- Fixes the rod of an adjustable finger ring by hand, without tools.
- Datum: the upper face of the rod, which is 4 mm square, brass, and lies in a brass holder.
- The holder has an M3 x 0.5 thread, square to the rod, from just above the rod's face up to 3.5 mm. Nothing stands above the holder.
- Once tightened by finger and thumb, the rod must not slip under 30 N along its length. The screw can be taken right out.
- Handled often, with sweaty fingers; the thread in the holder is silver-plated, about 10 microns thick.
- Quantity: 20,000 a year.

Finger and thumb can give about 0.1 N·m on a 9 mm head. In an M3 thread that becomes roughly 0.1/(0.2 x 0.003) = 165 N on the rod. The rod is gripped at the tip and at the floor beneath it, so at a friction of 0.15 it holds 2 x 0.15 x 165 = 50 N, against the 30 N asked.

The shank is 4.4 mm long, so the head stops 0.9 mm above the holder and never takes the clamping force itself. The tip is chamfered to 2.3 mm, to start easily. Under the head a relief 1 mm long and 2.3 mm across ends the thread; the tightening torque puts about 42 MPa of shear there.

The head is 3.5 mm high with rounded edges. The screw is turned in one piece from C360 brass and silver-plated, and its thread is cut 0.1 mm under size to leave room for silver on both mates.

The part in CadQuery (millimetres):

```python
"""Clamp screw."""

import cadquery as cq

STUD_D = 3
STUD_ROOT = 2.3
CLAMP_L, CLAMP_HEAD_D, CLAMP_HEAD_H = 4.4, 9, 3.5


def relief(d, z0, z1):
    """The undercut at the end of an outside thread, down to diameter d."""
    return cq.Workplane("XY", origin=(0, 0, z0)).circle(d).circle(d / 2).extrude(z1 - z0)


stud = (
    cq.Workplane("XY")
    .circle(STUD_D / 2)
    .extrude(CLAMP_L)
    .faces("<Z")
    .edges()
    .chamfer(0.35)
    .cut(relief(STUD_ROOT, CLAMP_L - 1, CLAMP_L))
)

head = (
    cq.Workplane("XY", origin=(0, 0, CLAMP_L))
    .circle(CLAMP_HEAD_D / 2)
    .extrude(CLAMP_HEAD_H)
    .faces("<Z")
    .edges()
    .fillet(0.4)
    .faces(">Z")
    .edges()
    .fillet(1)
)

result = stud.union(head)
```
